This cover closes the back of a flood light's swinging head and carries its control board. 50,000 a year; rain, sun, -10 to 40 °C.

Datum: middle of the hinge axis, z from the shell's rim into the head.
- Shell outline: 235 mm wide from y 7.5 to -14.5, then 268 mm to y -86; corners R2, 7, 3 and 17 from neck to free edge.
- Sponge gasket 2 mm thick on the rim, squeezed to 1.4, running inside the screws. At the neck's -x end a pad of it, beyond x -99 and above y -6.1, shuts the hinge nut's pocket in the shell.
- 2.2 mm countersunk screws into the shell, in 8.6 mm bosses that run into its wall, at (0, 2.3), (±48, 2.3), (±96, 2.3), (±122.5, -19.7), (±123.8, -77.7), (±76, -80.8), (±28, -80.8).
- Control board: back at z 2.6, 1.6 mm thick; 2.2 x 6 screws at (±14, -30), (±38.5, -46), (±16, -65).
- Keypad: a slot-shaped plug 62 x 17 mm at (0, -46), on a frame 68 x 23 mm that seals against the cover's inner face.
- A 10 mm membrane vent, clear of the board.
- Folded, two rubbing stops meet the cover at z -3.4.

A flat PC-ABS moulding 2 mm thick puts the outer face at z -3.4, just where the folding stops meet it.

Thirteen screws squeeze a long gasket, and thin plastic would follow each of them. So a spigot 1.4 mm high stands round every hole and bottoms on the shell, which fixes the squeeze at 30%. A low rib just inside the gasket keeps it from creeping inward. The screws lie outside the seal, so their countersunk holes need no sealing.

Six bosses 4 mm high carry the control board at z 2.6. Their 1.7 mm pilots are 5 mm deep and stop 1 mm short of the outer face, so no board screw opens a leak.

The keypad's opening flares outward at 25 degrees to make room for a fingertip. The vent is a 2 mm hole at (-90, -40), with flat wall round it for the membrane. A 1.3 mm chamfer runs round the outer edge.

The model, in CadQuery:

```python
"""Head cover. Here z = 0 is on the hinge axis, which puts the shell's rim at z -5.1: add 5.1 for the brief's z."""

import math
import cadquery as cq

PILOT_D = 1.7
CLEAR_D = 2.5
BOSS_D = 5
COVER_T = 2
GASKET_GAP = 1.4
POCKET_PAD = (99, -6.1)  # inner corner of the gasket's pad that shuts the nut's pocket
HEAD_W, NECK_X, HEAD_TOP, SHOULDER, HEAD_END = 268, 117.5, 7.5, -14.5, -86
HEAD_RADII = (2, 7, 3, 17)
HEAD_LAND = 3
BACK = -8.5
COVER_IN = BACK + COVER_T
COVER_EDGE = 1.3
HEAD_BOSSES = [(0, 2.3, 90), *[(s * x, y, 90 + s * (angle - 90)) for x, y, angle in ((48, 2.3, 90), (96, 2.3, 90), (122.5, -19.7, 90), (123.8, -77.7, -52), (76, -80.8, -90), (28, -80.8, -90)) for s in (-1, 1)]]
HEAD_SCREWS = [(x, y) for x, y, angle in HEAD_BOSSES]
HEAD_BOSS_R = 4.3
SPIGOT_D = 4.3
CONE_D = 4.4
VENT = (-90, -40)
VENT_D = 2
KEY_Y = -46
KEYPAD_L = 62
KEYPAD_W = 17
CONTROL_Z = -2.5
CONTROL_SCREWS = [(s * x, y) for x, y in ((14, -30), (38.5, -46), (16, -65)) for s in (-1, 1)]  # round the keypad's frame


def level(z):
    return cq.Workplane("XY", origin=(0, 0, z))


def head_plate(z, height, inset=0):
    neck, side, top, shoulder, end = NECK_X - inset, HEAD_W / 2 - inset, HEAD_TOP - inset, SHOULDER - inset, HEAD_END + inset
    corners = [(neck, top), (neck, shoulder), (side, shoulder), (side, end)]
    plate = level(z).polyline([*corners[::-1], *[(-x, y) for x, y in corners]]).close().extrude(height)
    for (x, y), radius, way in zip(corners, HEAD_RADII, (-1, 1, -1, -1)):
        plate = (
            plate.edges("|Z")
            .filter(lambda e: abs(abs(e.Center().x) - x) + abs(e.Center().y - y) < 0.01)
            .fillet(max(radius + way * inset, 0.8))
        )
    return plate


def screw_lands(radius):
    """Round each of the cover's screws, and on from there into the wall."""
    lands = level(COVER_IN)
    for x, y, angle in HEAD_BOSSES:
        a = math.radians(angle)
        lands = lands.moveTo(x + 5 * math.cos(a), y + 5 * math.sin(a)).slot2D(10 + 2 * radius, 2 * radius, angle)
    return lands.extrude(GASKET_GAP)


def sealed_room(inset=0):
    """What lies inside the head's gasket, which passes inside each screw and has a pad over the nut's pocket."""
    pad = (
        level(COVER_IN)
        .moveTo(inset - POCKET_PAD[0] - 30, POCKET_PAD[1] - inset)
        .box(30, 20, GASKET_GAP, centered=False)
    )
    return (
        head_plate(COVER_IN, GASKET_GAP, HEAD_LAND + 0.1 + inset)
        .cut(screw_lands(HEAD_BOSS_R + 0.9 + inset))
        .cut(pad)
    )


def gasket_window(inset=0):
    room = sealed_room(inset)
    body = room.val()

    def is_corner(edge):
        a, b = [face.normalAt(edge.Center()) for face in edge.ancestors(body, "Face").Faces()]
        return a.cross(b).Length > math.sin(math.radians(5))

    return room.edges("|Z").filter(is_corner).fillet(0.8)


def make_head_cover():
    cover = head_plate(BACK, COVER_T).faces("<Z").edges().chamfer(COVER_EDGE)

    # a rib keeps the gasket in place, and a spigot at each screw limits its squeeze
    cover = cover.union(gasket_window(0.3).cut(sealed_room(1.7)))
    cover = cover.union(level(COVER_IN).pushPoints(HEAD_SCREWS).circle(SPIGOT_D / 2).extrude(GASKET_GAP))

    cover = cover.union(
        level(COVER_IN).pushPoints(CONTROL_SCREWS).circle(BOSS_D / 2 + 0.1).extrude(CONTROL_Z - COVER_IN, taper=1)
    )
    cover = cover.cut(
        level(BACK).center(0, KEY_Y).slot2D(KEYPAD_L + 2.4, KEYPAD_W + 2.4).extrude(COVER_T, taper=25)
    )
    cover = cover.cut(level(BACK).center(*VENT).circle(VENT_D / 2).extrude(COVER_T))

    outside = cq.Workplane(cq.Plane(origin=(0, 0, BACK), xDir=(1, 0, 0), normal=(0, 0, -1)))
    cover = (
        cover.copyWorkplane(outside)
        .pushPoints([(x, -y) for x, y in HEAD_SCREWS])
        .cskHole(CLEAR_D, CONE_D + 0.2, 90)
    )
    return cover.copyWorkplane(level(CONTROL_Z)).pushPoints(CONTROL_SCREWS).hole(PILOT_D, 5)


result = make_head_cover()
```
